A toothed belt's end must be held in the grooves of a grip plate; this part presses on its back, inside a clamp. Take x = 0 at the clamp's rear face, y = 0 at mid-width and z = 0 on the unloaded belt's back. The belt is 28 mm wide, lies in grooves from x −12.5 to 22.5, leaves toward +x and pulls up to 650 N. The grip plate has ledges beside the belt at z −4.1, out to y ±16. The clamp's opening, x 0 to 18, is 32.4 mm wide, with its roof at z 4.3 and 3 mm radii in the upper corners. Behind it the roof is at 4.4. Two M8 set screws at x 9, y ±8.5 push down with up to 4.4 kN each. The belt may be squeezed by 0.25 mm at most. Make 1,600 a year.

The screws could crush the belt, so metal has to stop them. Two legs, 4 mm high and 28.6 mm apart, straddle the belt and land on the ledges, which sets a squeeze of 0.1 mm.

The plate bends about 0.1 mm more between them. Each screw is 6.65 mm from the middle of its leg: 4,400 × 6.65 = 29 N m, and over a 30.5 mm length of 4 mm plate that is 360 MPa, more than 6061 stands. I mill it from 42CrMo4 flat at about 30 HRC. Stress under the screws will be higher, an estimated 630 MPa, and has to be tested.

It is 32 mm long and covers six teeth. Dimples 1 mm deep take the screw tips and keep it from creeping out. The upper edges have 2 mm chamfers to clear the clamp's corner radii, and a thin lip with a 1 mm radius lets the belt leave without a sharp edge.

CAD program (CadQuery, mm):

```python
"""Pressure plate. x = 0 at the lip's front, 19.5 ahead of the clamp's rear face; z = 0 on the squeezed belt, 0.1 below the unloaded belt's back."""

import cadquery as cq

BELT_W = 28
CLAMP_L = 18
GRIP_W = 32
PRESSER_L = 32
PRESSER_T = 4
LEG_H = 4
LEG_GAP = BELT_W + 0.6
LIP_L, LIP_T, LIP_R = 1.5, 2, 1  # the plate's lip, rounded where the belt leaves it
DIMPLE_D, DIMPLE_DEEP = 8.5, 1  # the grip screws' tips stand in them and keep the plate in the clamp's opening
EYE_CHAMFER = 1
ROOF_CHAMFER = 2
GRIP_SCREW_X = CLAMP_L / 2
GRIP_SCREW_Y = 8.5
BOTH = (-1, 1)


def mirrored(half):
    return half + [(-u, v) for u, v in half[::-1]]


DIMPLES = [(GRIP_SCREW_X - CLAMP_L - LIP_L, side * GRIP_SCREW_Y) for side in BOTH]
PRESSER_CORNERS = ((-PRESSER_L, EYE_CHAMFER), (0, (GRIP_W - BELT_W) / 2))  # x and chamfer: a lead-in behind, a lip as wide as the belt in front

half = GRIP_W / 2
plate = (
    cq.Workplane("YZ")
    .workplane(offset=-PRESSER_L)
    .polyline(mirrored([(LEG_GAP / 2, 0), (LEG_GAP / 2, -LEG_H), (half, -LEG_H), (half, PRESSER_T - ROOF_CHAMFER), (half - ROOF_CHAMFER, PRESSER_T)]))
    .close()
    .extrude(PRESSER_L - LIP_L)
)
lip = (
    cq.Workplane("XY")
    .box(LIP_L, GRIP_W, LIP_T, centered=(False, True, False))
    .translate((-LIP_L, 0, 0))
    .edges("|Y and >X and <Z")
    .fillet(LIP_R)
)
plate = plate.union(lip)

for x, size in PRESSER_CORNERS:
    corners = (
        cq.Workplane("XY")
        .pushPoints([(x, -half), (x, half)])
        .polygon(4, 2 * size)
        .extrude(PRESSER_T + LEG_H, both=True)
    )
    plate = plate.cut(corners)

dimples = (
    cq.Workplane("XY", origin=(0, 0, PRESSER_T - DIMPLE_DEEP))
    .pushPoints(DIMPLES)
    .circle(DIMPLE_D / 2)
    .extrude(DIMPLE_DEEP)
)

result = plate.cut(dimples)
```
